A 6.7 litre underwater vehicle moves between sea and fresh water. Eight equal ballast pieces are fitted for the sea and taken out for fresh water.

- Together they must cancel the change in lift, 6.7 × 25 g = 168 g, counted under water.
- They lie two deep in four open pockets of 20.6 × 45.6 mm, with 3.3 mm corner radii.
- One M4 × 12 button-head screw through the middle of each pocket holds the pair. Its thread starts at the pocket's floor and needs at least 5 mm of engagement.
- Crews handle them with wet hands on a quay. They are knocked, dropped and left salty.
- 8,000 a year.

Each piece must weigh 21 g under water. The screw sets the height: 12 mm less 5 mm of thread leaves 7 mm for two, so 3.5 mm each at most.

Stainless steel 316 fits that. A plate of 20 × 45 × 3.42 mm weighs 24.0 g and displaces 3.0 cm³, which leaves 20.9 g in the sea, or 167 g for eight. Two stack to 6.84 mm and leave 5.16 mm of screw in the thread. Aluminium of this size would give only about 5 g. Lead would be heavy enough, but dents and soils the hands.

The outline has 3 mm corners and 0.3 mm of play all round, so a piece drops in and lifts out easily. The 4.5 mm hole is central, so it fits either way up. It is laser cut from plate, then tumbled to break the edges and passivated against rust.

The part in FreeCAD (millimetres):

```python
"""Trim weight. Eight lie in the back's pockets at sea, and are taken out for fresh water"""

import FreeCAD as App
import Part
from FreeCAD import Vector

CLEAR = {2: 2.4, 2.5: 2.9, 3: 3.4, 4: 4.5, 5: 5.5}  # clearance holes, ISO 273
WEIGHT = (20, 45, 3.42)
WEIGHT_CORNER = 3

weight = Part.makeBox(*WEIGHT, Vector(-WEIGHT[0] / 2, -WEIGHT[1] / 2, 0))
upright = [
    e for e in weight.Edges
    if e.BoundBox.ZLength > WEIGHT[2] / 2
]
weight = weight.makeFillet(WEIGHT_CORNER, upright)
weight = weight.cut(Part.makeCylinder(CLEAR[4] / 2, WEIGHT[2] + 2, Vector(0, 0, -1)))

result = weight
Part.show(result)
```
